The chassis carries every unit of a 3.4 kg floor robot. Datum: the floor under its centre; x left, y back, z up, in mm.

- Top shell: six screws at (±44, −139), (±62, −44), (±130.5, 78), z 64.
- Wheel modules: on z 24.5, |x| 97.3 to 140, y −64 to 42.
- Battery: 132 × 37 × 37, from below, centred at y −76.3, base z 14.
- Caster: 43 across, swivelling on a 4 mm stem at (0, −120).
- Roller unit: opening x −80.5 to 90.5, y −10.5 to 52.5; 5 mm pins at |x| 40 to 47, y −40, z 30, dropped in.
- Dust cassette: slides in from behind; its bin is 118 wide at z 68, 116.8 at z 12.
- Fan (93.5, 75); side-brush drive (−96, −93), z 30; main board z 59.5; mop hooks (±111, 84).
- Bumper strip: stays under z 22.3, travel 4; only its two sensor vanes, 1.6 thick at x ±61, y −144 to −137, rise through the deck to z 33.

Sill shocks reach 34 N. Damp floors; the battery demands V-0. 300,000 a year.

One moulding has to hold all these units in line, so I make it a shallow tub behind and a flat deck in front, both with 2.2 mm walls. The deck lies at z 22.3 to 24.5, which leaves the bumper strip free to slide beneath it. Its two vanes run in notches in the deck's edge, 3.2 mm wide and open in front. The notches end at y −132.5, and the vanes come back to −137 + 4 = −133, so 0.5 mm is left.

PC-ABS V0 meets the flame class and is tougher than plain ABS under sill shocks. At 300,000 a year it is injection moulded.

The battery's pocket opens downward. It is 134.8 × 38.5 mm and its roof stands at z 55.2, so the pocket also stiffens the deck. The caster turns in a round pocket with 1 mm to spare all round.

The shell's posts are 10 mm thick and cored from below. That avoids sink marks and lets the screws enter from underneath. The roller unit's pins drop into saddles 5.3 mm wide that are open at the top. Walls up to z 54 guide the bin with about 0.3 mm a side.

The model, in FreeCAD:

```python
"""Chassis."""

import math
import FreeCAD as App
import Part
from FreeCAD import Vector

WALL = 2.2
DRAFT, DEEP_DRAFT = 1.0, 0.6
SIDES = (1, -1)  # the robot's left and right
LARGE = dict(d=2.9, length=9.5, head=5.5, high=2.4, pilot=2.3, clear=3.4, boss=6.2)  # thread-forming screw 2.9 x 9.5
SMALL = dict(d=2.2, length=6.5, head=4.2, high=1.8, pilot=1.75, clear=2.7, boss=4.8)  # thread-forming screw 2.2 x 6.5
BELLY_Z, BELLY_R, BELLY_SLOPE = 10, 112, 0.16
SKIRT_R = 162.4
SKIRT_Z = 21.5
SPLIT_Y = 14  # the top shell's skirt begins here
DECK_Z, DECK_TOP = 22.3, 24.5  # the chassis' front deck
FRONT_SHIFT = 3.5
DECK_R = 153.5
COVER_R = 146.3
STEP_X, STEP_Y = 70, -20
GAP_WALL_Y, GAP_WALL_Z = -15, 38
SHELL_POSTS, POST_TOP = [(s * x, y) for x, y in ((44, -139), (62, -44), (130.5, 78)) for s in SIDES], 64
COVER_SCREWS = [(50, -127), (-50, -127), (114, -79), (-73, -84), (-28, -52), (10, -52)]
CHASSIS_DRAINS = [(81, -15, 4), (-90, 13, 2)]
WHEEL_COVER_SCREW = (93, -25.5)
STRIP_Z = 19.5
GUIDE_PEG = (149.3, 152.3, -13, -10)
BUMP_SWITCH, BUMP_SEAT = (61, -133), 28
LEAF_SCREW = (0, -147.6)
LEAF_SEAT = 33.6
CLIFF_PLACES = [(a * s, r) for a, r in ((8.6, 148), (75.7, 150.5)) for s in SIDES]  # degrees from ahead, radius
CLIFF_LONG, CLIFF_WIDE = 24, 6
CARPET_AT, CARPET_D = (33, -129.5), 11
EYE_ANGLES, EYE_R, EYE_Z, EYE_PEG = (0, 32, -32, -54), 138, 46, -8  # obstacle and wall sensors
PAD_AT = (38, -114)
RECEIVER_ANGLE, RECEIVER_Z = 49.5, 54  # docking receivers
POCKET, POCKET_TOP = (-67.4, 67.4, -95.5, -57), 53
BOARD_Z = 59.5
BOARD_SCREWS = [(44, -106), (-44, -106), (57, -84), (-57, -84)]
BATTERY_LEAD = (56, -60.5)
WELL = [(99, 37.5), (99, -39), (119.4, -39), (119.4, -50), (138, -50), (138, 20), (121, 20), (121, 37.5)]
MODULE = (97.3, 140, -64, 42)
MODULE_SCREWS = [(93.6, 36), (144.2, 22), (122, -68.2)]
CASTER_Y = -120
CUP_R = 21.5
CASTER_ROOF = 34.2
STEM_D = 4
STEM_GROOVE = 43.15
ROLLER_Y = 15
ROLLER_BAY = (-80.5, 90.5, -10.5, 52.5)
FLOAT_PIVOT = (-40, 30)
FLOAT_X = 40
CLAMP_SCREW = (46, -32)
CLAMP_Z = 32.8
BRUSH_AT = (-96, -93)
BRUSH_EARS = [(19.5, -2), (3, -19.5), (-11.5, 19.5)]
BRUSH_DRIVE_Z = 30
CASSETTE_END = 94.5
BIN_Y = 58
VALVE_AT = (-80, 22)
SEAT_DEEP = 0.8
BAY_X, BAY_Y, BAY_TOP = 58.7, 109.5, 54
FAN_AT = (93.5, 75)
FAN_Z = (27, 52.7)
DUCT_Z = (55.5, 70.5)
DUCT_SCREWS = [(64, 105), (108, 35.5)]
FAN_PORT = (-26, -4)
BOOT_WALL = 1.2
PUMP_Z, PUMP_SCREWS = 20, [(-92.5, 62), (-92.5, 79)]
WATER_Y = 86
WATER_INLET = -66.5
MOP_HOOK = (111, 84)
MOP_PEG = (111, 65)

UP = Vector(0, 0, 1)


def outline(*corners):
    """A profile through corners (x, y), or (x, y, radius) where a corner is round.

    A profile lists its corners counter-clockwise: (point,) or, for an arc, (start, centre, end)."""
    points = [Vector(c[0], c[1], 0) for c in corners]
    if sum(p.cross(q).z for p, q in zip(points, points[1:] + points[:1])) < 0:
        corners, points = corners[::-1], points[::-1]
    spans = []
    for i, (corner, p) in enumerate(zip(corners, points)):
        if len(corner) < 3 or not corner[2]:
            spans.append((p,))
            continue
        a, b = (points[i - 1] - p).normalize(), (points[(i + 1) % len(points)] - p).normalize()
        half, r = a.getAngle(b) / 2, corner[2]
        spans.append((p + a * (r / math.tan(half)), p + (a + b).normalize() * (r / math.sin(half)), p + b * (r / math.tan(half))))
    return spans


def block(x0, x1, y0, y1, r=0):
    return outline((x0, y0, r), (x1, y0, r), (x1, y1, r), (x0, y1, r))


def grown(box, by):
    return box[0] - by, box[1] + by, box[2] - by, box[3] + by


def polar(r, degrees, about=(0, 0)):
    return about[0] + r * math.cos(math.radians(degrees)), about[1] + r * math.sin(math.radians(degrees))


def bearing_of(p, q):
    return math.degrees(math.atan2(q[1] - p[1], q[0] - p[0]))


def band(*circles):
    """The profile of a taut band round circles (x, y, r), given counter-clockwise."""
    pairs = list(zip(circles, circles[1:] + circles[:1]))
    ways = [bearing_of(a, b) - math.degrees(math.acos((a[2] - b[2]) / math.dist(a[:2], b[:2]))) for a, b in pairs]
    return [
        (Vector(*polar(c[2], come, c)), Vector(c[0], c[1], 0), Vector(*polar(c[2], go, c)))
        for c, come, go in zip(circles, ways[-1:] + ways, ways)
    ]


def slot(p, q, wide):
    return band((*p, wide / 2), (*q, wide / 2))


def sweep_of(span):
    """The angle of an arc, in degrees."""
    u, v = span[0] - span[1], span[2] - span[1]
    return math.degrees(math.atan2(u.cross(v).z, u.dot(v))) % 360


def face_of(spans):
    edges = []
    for span, following in zip(spans, spans[1:] + spans[:1]):
        if len(span) == 3:
            start, centre, end = span
            middle = centre + App.Rotation(UP, sweep_of(span) / 2).multVec(start - centre)
            edges.append(Part.Arc(start, middle, end).toShape())
        edges.append(Part.makeLine(span[-1], following[0]))
    return Part.Face(Part.Wire(edges))


def inward(p, q):
    """The normal of the side from p to q, towards the inside."""
    way = (q - p).normalize()
    return Vector(-way.y, way.x, 0)


def pull(spans, a, b, draft=DRAFT):
    """A profile extruded from a, where it has its size, to b; it narrows by the draft."""
    near = [tuple(p + UP * a for p in span) for span in spans]
    if not draft:
        return face_of(near).extrude(UP * (b - a))
    inset = abs(b - a) * math.tan(math.radians(draft))
    far = []
    for last, span, following in zip(spans[-1:] + spans[:-1], spans, spans[1:] + spans[:1]):
        m, n = inward(last[-1], span[0]), inward(span[-1], following[0])
        if len(span) == 3:
            moved = (span[0] + m * inset, span[1], span[2] + n * inset)
        else:
            moved = (span[0] + (m + n) * (inset / (1 + m.dot(n))),)
        far.append(tuple(p + UP * b for p in moved))
    faces = [face_of(near), face_of(far)]
    for i in range(len(spans)):
        j = (i + 1) % len(spans)
        if len(near[i]) == 3:
            faces.append(Part.makeLine(near[i][0], far[i][0]).revolve(near[i][1], UP, sweep_of(near[i])))
        faces.append(Part.Face(Part.makePolygon([near[i][-1], near[j][0], far[j][0], far[i][-1], near[i][-1]])))
    return Part.Solid(Part.Shell(faces))


def slab(x0, x1, y0, y1, z0, z1):
    return Part.makeBox(x1 - x0, y1 - y0, z1 - z0, Vector(x0, y0, z0))


def peg(x, y, d, a, b, draft=DRAFT):
    """A round peg from a, where it has its diameter, to b, with its seam at the back."""
    r, high, foot = d / 2, abs(b - a), Vector(x, y, min(a, b))
    if draft:
        end = r - high * math.tan(math.radians(draft))
        solid = Part.makeCone(r, end, high, foot) if a < b else Part.makeCone(end, r, high, foot)
    else:
        solid = Part.makeCylinder(r, high, foot)
    solid.rotate(foot, UP, 90)
    return solid


def bore(x, y, d, a, b):
    return peg(x, y, d, a, b, 0)


def pilot(x, y, screw, a, b):
    """The cored hole for a thread-forming screw that enters at a."""
    return peg(x, y, screw["pilot"] + 0.01 * abs(b - a), a, b, DEEP_DRAFT)


def disc_part(r, y, box, a, b, draft=DRAFT):
    """The part of a disc round (0, y) that lies in a box (x0, x1, y0, y1)."""
    return peg(0, y, 2 * r, a, b, draft).common(pull(block(*box), a, b, draft))


def ring_part(x, y, r, inner, box, a, b):
    """The part of a ring round (x, y) that lies in a box (x0, x1, y0, y1)."""
    ring = peg(x, y, 2 * r, a, b).cut(peg(x, y, 2 * inner, a, b, -DRAFT))
    return ring.common(pull(block(*box), a, b))


def both(*solids):
    """Features with their mirror images on the other side."""
    return [*solids, *(Part.makeCompound([s]).mirror(Vector(0, 0, 0), Vector(1, 0, 0)) for s in solids)]


def ahead(degrees, r=0):
    """A place r from the robot's centre, so many degrees to the left of ahead; its -y points outward."""
    turn = App.Rotation(UP, degrees)
    return App.Placement(turn.multVec(Vector(0, -r, 0)), turn)


def xy(place):
    return place.Base.x, place.Base.y


def put(place, solid):
    return solid.transformed(place.toMatrix())


def cut(body, *tools):
    return body.cut(list(tools))


def join(body, *features):
    return body.fuse(list(features)).removeSplitter()


def post(x, y, top, foot):
    """A hollow post for a small screw, and the hole that cores it from below."""
    return peg(x, y, 7.4, top, foot, -DEEP_DRAFT), [peg(x, y, 3.8, top - 7, foot - 6, -DEEP_DRAFT), pilot(x, y, SMALL, top, top - 7.5)]


def belly_z(r):
    return BELLY_Z + max(r - BELLY_R, 0) * BELLY_SLOPE


def above_belly(lift=0, top=90):
    """All that lies above the dished underside, raised by lift."""
    corners = [(0, BELLY_Z + lift), (BELLY_R, BELLY_Z + lift), (175, belly_z(175) + lift), (175, top), (0, top)]
    half = Part.makePolygon([Vector(0, r, z) for r, z in corners + corners[:1]])
    return Part.Face(half).revolve(Vector(0, 0, 0), UP, 360)


def cliff_pocket(angle, r, more, a, b):
    return put(ahead(angle, r), pull(block(*grown((-CLIFF_LONG / 2, CLIFF_LONG / 2, -CLIFF_WIDE / 2, CLIFF_WIDE / 2), more), 1 + more), a, b, 0))


def chassis_room():
    """The inside of the chassis' tub, behind the front deck."""
    middle = disc_part(COVER_R - WALL, FRONT_SHIFT, (-170, 170, STEP_Y + WALL, SPLIT_Y + 6), DECK_TOP + 1, 5)
    rear = disc_part(SKIRT_R - 1.2 - WALL, 0, (-170, 170, SPLIT_Y + WALL, 170), DECK_TOP + 1, 5)
    return join(middle, rear).common(above_belly(WALL))


def battery_pocket():
    return pull(block(*POCKET, 3), DECK_Z - 1, POCKET_TOP, DEEP_DRAFT)


def caster_pocket():
    return peg(0, CASTER_Y, 2 * CUP_R + 2, DECK_Z - 1, CASTER_ROOF)


def gear_hump(inset=0):
    """The bulge in the belly under the roller's gear case."""
    case = Part.makeCylinder(21 - inset, 31, Vector(-101, ROLLER_Y, 27), Vector(1, 0, 0))
    return pull(block(-98.9 + 1.6 * inset, ROLLER_BAY[0] + 3, 1 + inset, 29 - inset), BELLY_Z + 2.4, 5 + inset).common(case)


def chassis_posts():
    """Posts for the sensor boards, the main board and the fan duct."""
    eyes = [post(*xy(ahead(a, EYE_R)), EYE_Z, DECK_TOP - 1) for a in EYE_ANGLES[1:]]
    return eyes + [post(x, y, BOARD_Z, DECK_TOP - 1) for x, y in BOARD_SCREWS[:2]] + [post(*DUCT_SCREWS[0], DUCT_Z[1] - 1.8, 12)]


def post_cores():
    return [peg(x, y, 6.4, POST_TOP - 2, 8, -DEEP_DRAFT) for x, y in SHELL_POSTS]


def cover_seat(x, y):
    """The height at which a cover's screw head bears."""
    return round(belly_z(math.hypot(x, y)) + 3.2, 1)


rim_r, floor = SKIRT_R - 1.2, above_belly(1)

# Tub behind, deck in front
chassis = disc_part(rim_r, 0, (-170, 170, SPLIT_Y, 170), SKIRT_Z, 5, 3)
chassis = join(chassis, disc_part(COVER_R, FRONT_SHIFT, (-170, 170, STEP_Y, SPLIT_Y + 1), DECK_Z, 5))
chassis = chassis.common(above_belly())
chassis = join(chassis, disc_part(DECK_R, FRONT_SHIFT, (-170, 170, -170, SPLIT_Y + WALL), DECK_Z, DECK_TOP, 0))
chassis = join(chassis, *disc_part(DECK_R, FRONT_SHIFT, (-170, 170, SPLIT_Y, SPLIT_Y + WALL), SKIRT_Z - 1, DECK_Z, 0).Solids)
chassis = join(chassis, *(cliff_pocket(a, r, 1.5, DECK_Z, DECK_TOP) for a, r in CLIFF_PLACES))
chassis = cut(chassis, chassis_room(), slab(-STEP_X, STEP_X, STEP_Y - 1, ROLLER_BAY[2] + 1, 5, DECK_Z), slab(-STEP_X, STEP_X, STEP_Y + WALL, 0, 5, 30))
chassis = join(chassis, *both(ring_part(0, FRONT_SHIFT, DECK_R, DECK_R - WALL, (0, 170, GAP_WALL_Y, SPLIT_Y + 2), DECK_TOP, GAP_WALL_Z - 0.1)))
chassis = join(chassis, *both(slab(*GUIDE_PEG, STRIP_Z + 0.2, DECK_Z + 1)))

# Walls of the wheel wells
x0, x1, _, y1 = MODULE
well_wall = outline((x0 - 0.3, STEP_Y + 1), (x0 + 1.7, STEP_Y + 1), (x0 + 1.7, y1 - 2), (x1 - 1.6, y1 - 2), (x1 - 1.6, STEP_Y + 1), (x1 + 0.4, STEP_Y + 1), (x1 + 0.4, y1), (x0 - 0.3, y1))
chassis = join(chassis, *both(pull(well_wall, 11, DECK_TOP, DEEP_DRAFT).common(floor)))
for (x, y), wall in zip(MODULE_SCREWS, (x0 + 0.7, x1 - 0.6)):
    r, far = LARGE["boss"] / 2 - 0.2, x + math.copysign(LARGE["boss"] / 2 - 0.2, x - wall)
    boss = outline((wall, y - r), (wall, y + r), (far, y + r, 2.8), (far, y - r, 2.8))
    chassis = join(chassis, *both(pull(boss, DECK_TOP, 11, -DEEP_DRAFT).common(floor)))
chassis = join(chassis, *both(peg(*MODULE_SCREWS[2], LARGE["boss"], DECK_Z + 1, 17), peg(*WHEEL_COVER_SCREW, LARGE["boss"], DECK_Z + 1, cover_seat(*WHEEL_COVER_SCREW) + 1.8)))

# Battery and caster pockets
chassis = join(chassis, pull(block(*grown(POCKET, WALL), 5), DECK_TOP - 1, POCKET_TOP + WALL, DEEP_DRAFT), peg(0, CASTER_Y, 2 * (CUP_R + 1 + WALL), DECK_TOP - 1, CASTER_ROOF + WALL))
chassis = join(
    chassis,
    peg(0, CASTER_Y, 8.6, CASTER_ROOF + 1, STEM_GROOVE - 0.5),
    peg(0, -EYE_R, SMALL["boss"] + 0.6, CASTER_ROOF + 1, EYE_Z),
    pull(block(-2.6, 2.6, LEAF_SCREW[1] - 2.4, CASTER_Y - CUP_R - 2, 1), DECK_Z, LEAF_SEAT),
)

# Posts and bosses
chassis = join(
    chassis,
    *(peg(x, y, 10, POST_TOP, DECK_Z if y < 0 else 11, -DEEP_DRAFT).common(floor) for x, y in SHELL_POSTS),
    *(solid.common(floor) for solid, _ in chassis_posts()),
)
for a in EYE_ANGLES:
    foot = CASTER_ROOF + 1 if a == 0 else DECK_TOP - 1
    rib = pull(slot((-2.4, 0), (EYE_PEG - 0.6, 0), 2.4), EYE_Z, foot, -DEEP_DRAFT)
    chassis = join(chassis, put(ahead(a, EYE_R), rib), put(ahead(a, EYE_R), bore(EYE_PEG, 0, 1.9, EYE_Z, EYE_Z + 2)))
chassis = join(chassis, *(peg(x, y, SMALL["boss"] + 0.4, POCKET_TOP + 1, BOARD_Z) for x, y in BOARD_SCREWS[2:]))
chassis = join(
    chassis,
    *(peg(x, y, LARGE["boss"], DECK_Z + 1, cover_seat(x, y) + 1.8) for x, y in COVER_SCREWS),
    *(peg(x, y, LARGE["boss"], DECK_Z + 1, 28.5) for x, y in COVER_SCREWS[:3]),
)
chassis = join(chassis, *(peg(BRUSH_AT[0] + x, BRUSH_AT[1] + y, SMALL["boss"] + 0.4, DECK_TOP - 1, BRUSH_DRIVE_Z) for x, y in BRUSH_EARS))
chassis = join(chassis, *both(peg(BUMP_SWITCH[0], BUMP_SWITCH[1] + 7, SMALL["boss"] + 0.4, DECK_TOP - 1, BUMP_SEAT)))

# Saddles of the roller housing's pivots
py, pz = FLOAT_PIVOT
chassis = join(chassis, *both(pull(block(FLOAT_X + 2, FLOAT_X + 5.2, py - 5.5, CLAMP_SCREW[1] + 1), DECK_TOP - 1, CLAMP_Z), peg(*CLAMP_SCREW, SMALL["boss"] + 0.6, DECK_TOP - 1, CLAMP_Z)))
saddle = pull(band((py, pz, 2.65), (py, pz + 10, 3)), FLOAT_X, FLOAT_X + 6, 0)  # drawn in (y, z)
saddle.rotate(Vector(0, 0, 0), Vector(1, 1, 1), 120)
chassis = cut(chassis, *both(saddle))

# Cassette bay, fan seat, pump bosses and the water spigot
end = polar(154.5, 90 - RECEIVER_ANGLE - 3.5)
bay = outline((BAY_X, BIN_Y - 1), (BAY_X + 2.6, BIN_Y - 1), (BAY_X + 2.6, BAY_Y - 2.6), (110, BAY_Y - 2.6), (110, BAY_Y), (BAY_X, BAY_Y))
chassis = join(chassis, *both(pull(bay, 11, BAY_TOP, DEEP_DRAFT).common(floor), pull(slot((108.6, BAY_Y - 1.6), end, 2.6), 11, RECEIVER_Z, DEEP_DRAFT).common(floor)))
chassis = join(chassis, *both(pull(block(44, BAY_X + 2, BIN_Y - 2.6, BIN_Y - 0.4), 11, 18)))
fan_seat = ring_part(*FAN_AT, 27.2, 25, (0, 170, FAN_AT[1] - 20, FAN_AT[1] + 20), 11, FAN_Z[0] - 2.2)
chassis = join(chassis, *(arc.common(floor) for arc in fan_seat.Solids))
chassis = join(
    chassis,
    *(
        pull(block(FAN_AT[0] + 31.5, FAN_AT[0] + 35, FAN_AT[1] + a, FAN_AT[1] + b), 38, 11, -DEEP_DRAFT).common(floor)
        for a, b in ((FAN_PORT[0] - BOOT_WALL - 1.8, FAN_PORT[0] - BOOT_WALL - 0.2), (FAN_PORT[1] + BOOT_WALL + 0.2, 0))
    ),
)
chassis = join(chassis, *(pull(slot(polar(14.1, a, FAN_AT), polar(19, a, FAN_AT), 1.8), 11, FAN_Z[0] - 2.5).common(floor) for a in (0, 120, 240)))
chassis = join(chassis, *(peg(x, y, SMALL["boss"] + 0.6, 11, PUMP_Z).common(floor) for x, y in PUMP_SCREWS), peg(WATER_INLET, WATER_Y, 3.8, 11, 19), gear_hump())

# Openings
lead_x, lead_y = BATTERY_LEAD
chassis = cut(
    chassis,
    battery_pocket(),
    caster_pocket(),
    peg(0, CASTER_Y, STEM_D + 0.15, STEM_GROOVE, CASTER_ROOF - 1, -DEEP_DRAFT),
    slab(lead_x - 6, lead_x + 6, lead_y - 2.5, lead_y + 2.5, POCKET_TOP - 1, POCKET_TOP + 4),
)
well = pull(outline(*WELL), 5, 21, 0).common(slab(90, 150, STEP_Y, 50, 4, 22)).cut(above_belly(WALL + 0.2))
chassis = cut(chassis, slab(*ROLLER_BAY, 5, 12.6), gear_hump(1.4), *both(well))
chassis = cut(chassis, *both(slab(x0 + 1.9, x1 - 1.8, MODULE[2] + 2, STEP_Y + WALL + 1, DECK_Z - 0.01, 26), pull(block(99, 138, STEP_Y - 1, STEP_Y + WALL + 1), 9, 26, -DRAFT)))
cassette = outline((-BAY_X, 92), (BAY_X, 92), (BAY_X, BAY_Y), (170, BAY_Y), (170, 170), (-170, 170), (-170, BAY_Y), (-BAY_X, BAY_Y))
rim_notch = pull(block(-170, 170, CASSETTE_END - 0.8, 170), 15, 30, -DRAFT).cut(peg(0, 0, 2 * 156.6, 15, 30))
chassis = cut(chassis, pull(cassette, 11, 30, -DEEP_DRAFT), pull(cassette, 5, 11, 0), rim_notch)
chassis = cut(
    chassis,
    *(cliff_pocket(a, r, 0.1, DECK_Z - 1, DECK_TOP + 1) for a, r in CLIFF_PLACES),
    bore(*CARPET_AT, CARPET_D + 0.2, DECK_Z - 1, DECK_TOP + 1),
    bore(*BRUSH_AT, 15, DECK_Z - 1, DECK_TOP + 1),
)
chassis = cut(
    chassis,
    *both(
        slab(BUMP_SWITCH[0] - 1.6, BUMP_SWITCH[0] + 1.6, -145, BUMP_SWITCH[1] + 0.5, DECK_Z - 1, DECK_TOP + 1),
        slab(PAD_AT[0] - 6, PAD_AT[0] - 1, PAD_AT[1] - 2, PAD_AT[1] + 2, DECK_Z - 1, DECK_TOP + 1),
    ),
)
chassis = cut(
    chassis,
    *both(slab(MOP_HOOK[0] - 4.3, MOP_HOOK[0] + 4.3, MOP_HOOK[1] - 1.7, MOP_HOOK[1] + 0.8, 12, 18), bore(*MOP_PEG, 4.1, 10, 17)),
    *(bore(*drain, 5, 14) for drain in CHASSIS_DRAINS),
    peg(WATER_INLET, WATER_Y, 1.8, 9, 20, DEEP_DRAFT),
)
valve = Part.makeCylinder(3, 5, Vector(VALVE_AT[0], BAY_Y - 4, VALVE_AT[1]), Vector(0, 1, 0))
manifold = slot((WATER_INLET, WATER_Y), (-WATER_INLET - 4, WATER_Y), 7.4)
chassis = cut(chassis, valve, pull(manifold, BELLY_Z, BELLY_Z + SEAT_DEEP))

# Screw holes
chassis = cut(
    chassis,
    *post_cores(),
    *(bore(x, y, LARGE["clear"], POST_TOP - 3, POST_TOP + 1) for x, y in SHELL_POSTS),
    *(hole for _, holes in chassis_posts() for hole in holes),
)
chassis = cut(
    chassis,
    *(pilot(x, y, LARGE, cover_seat(x, y) + 1.7, 29) for x, y in COVER_SCREWS),
    *both(pilot(*WHEEL_COVER_SCREW, LARGE, 14, 26), *(pilot(x, y, LARGE, DECK_TOP, 16.4) for x, y in MODULE_SCREWS)),
)
small = [(0, -EYE_R, EYE_Z), (*LEAF_SCREW, LEAF_SEAT), *((x, y, BOARD_Z) for x, y in BOARD_SCREWS[2:]), *((x, y, PUMP_Z) for x, y in PUMP_SCREWS)]
small += [(BRUSH_AT[0] + x, BRUSH_AT[1] + y, BRUSH_DRIVE_Z) for x, y in BRUSH_EARS] + [(s * CLAMP_SCREW[0], CLAMP_SCREW[1], CLAMP_Z) for s in SIDES]
small += [(s * BUMP_SWITCH[0], BUMP_SWITCH[1] + 7, BUMP_SEAT) for s in SIDES]
chassis = cut(chassis, *(pilot(x, y, SMALL, z, z - (6.8 if z in (LEAF_SEAT, BUMP_SEAT) else 5.6)) for x, y, z in small))

result = chassis.removeSplitter()
Part.show(result)
```
